On a hand tube bender, the bend angle is read from a scale on a turning wheel against a fixed mark, which is the part wanted here. Take the wheel's axis and upper face as datum. The mark is held by an M6 button-head screw, head 10.5 mm across, at (-4, 400) on a fixed bar whose top is 46.6 mm up and whose side is at x = 30. It must read along the radius at 70° from the x axis. The scale is 1 mm thick, with lines from 306 mm radius out to 319 and 334 mm. A post on the wheel sweeps out to 312.5 mm radius. Operators reset the mark by hand when they change dies. It carries no load; 500 a year, indoors.

Because the operator resets it by hand, the mark should bend easily and stay put. A single stainless wire, 1.6 mm thick, does that and needs no coating.

It starts as an open eye with 6.8 mm inside, which takes the M6 screw and lies under its head. A straight run carries it 34 mm past the side of the bar. There it turns down to the wheel and ends in a finger along the reading radius, from 345 to 315 mm. The finger crosses the outer part of every line, yet stops short of the sweeping post.

The wire's middle is 3 mm above the wheel, which leaves 1.2 mm over the scale: close enough to avoid reading it at a slant, but free of it. The bends have a 4 mm centre-line radius, gentle for this wire.

The model, in OpenSCAD:

```openscad
// Pointer. It reads zero as the bend begins.
// The origin is on the screw's axis, at the middle of the wire: (-4, 400, 47.4) from the wheel's axis and upper face.

$fn = 96;

BAR = 25;
PLATE = 12;
WHEEL_RING = 5;
THIN_RING = 3;
WHEEL_PLAY = 0.6;  // the wheel's end play
HUB_PLAY = 1;
Z_LOWER_BAR = 803;
Z_LOWER_ROCKER = Z_LOWER_BAR + BAR + THIN_RING;
Z_WHEEL = Z_LOWER_ROCKER + PLATE + WHEEL_RING;
Z_TABLE = Z_WHEEL + PLATE;
Z_UPPER_ROCKER = Z_TABLE + WHEEL_RING + WHEEL_PLAY;
Z_UPPER_BAR = Z_UPPER_ROCKER + PLATE + THIN_RING + HUB_PLAY;
Z_BED = Z_UPPER_BAR + BAR;
COUNTER_AT = [-39, 150];
POINTER_AT = [-4, 400];
POINTER_WIRE = 1.6;
POINTER_EYE = 4.2;
POINTER_RUN = 68;
POINTER_BEND = 4;
POINTER_KNEE = [360, 76];  // the pointer ends on a radius, over the ticks
FINGER = [345, 315];
FINGER_H = 3;
SCALE_ZERO = -13;
BEND_R = 76.2;
COUNTER_REACH = 68;  // from the pin of the counter die, which backs the tube, to the tube's axis
START = atan2(COUNTER_AT[1], COUNTER_AT[0])
    - acos((BEND_R + COUNTER_REACH) / norm(COUNTER_AT));  // the wheel's angle as a bend begins

function polar(r, angle) = [r * cos(angle), r * sin(angle)];

function over_table(at) =
    let (p = polar(at[0], at[1]) - POINTER_AT)
    [p[0], p[1], Z_TABLE + FINGER_H - (Z_BED + POINTER_WIRE / 2)];

POINTER_PATH = [
    [0, POINTER_EYE, 0],
    [POINTER_RUN, POINTER_EYE, 0],
    over_table(POINTER_KNEE),
    for (r = FINGER) over_table([r, START + SCALE_ZERO])
];

function unit(v) = v / norm(v);

// Stations along the wire are pairs of [point, direction].
function bend(before, corner, after, r) =
    let (
        u = unit(corner - before),
        v = unit(after - corner),
        turn = acos(u * v),
        inward = unit(v - u * (u * v)),
        first = corner - u * r * tan(turn / 2),
        steps = ceil(turn * $fn / 360)
    )
    [for (i = [0 : steps])
        let (a = turn * i / steps)
        [first + r * (u * sin(a) + inward * (1 - cos(a))),
         u * cos(a) + inward * sin(a)]];

// A round section about a station; the wire never runs along z.
function ring(station, r) =
    let (
        side = unit(cross([0, 0, 1], station[1])),
        up = cross(station[1], side)
    )
    [for (j = [0 : $fn - 1])
        let (a = 360 * j / $fn)
        station[0] + r * (side * cos(a) + up * sin(a))];

module wire(stations, d) {
    n = $fn;
    last = len(stations) - 1;
    polyhedron(
        points = [for (s = stations) each ring(s, d / 2)],
        faces = [
            [for (j = [0 : n - 1]) j],
            [for (j = [0 : n - 1]) last * n + n - 1 - j],
            for (i = [0 : last - 1], j = [0 : n - 1])
                let (k = (j + 1) % n)
                each [
                    [i * n + j, (i + 1) * n + j, (i + 1) * n + k],
                    [i * n + j, (i + 1) * n + k, i * n + k]
                ]
        ],
        convexity = 6
    );
}

// under the screw
eye = [for (i = [0 : $fn / 2])
    let (a = 270 - 360 * i / $fn)
    [[POINTER_EYE * cos(a), POINTER_EYE * sin(a), 0], [sin(a), -cos(a), 0]]];

end = len(POINTER_PATH) - 1;

wire([
    each eye,
    for (i = [1 : end - 1])
        each bend(POINTER_PATH[i - 1], POINTER_PATH[i], POINTER_PATH[i + 1], POINTER_BEND),
    [POINTER_PATH[end], unit(POINTER_PATH[end] - POINTER_PATH[end - 1])]
], POINTER_WIRE);
```
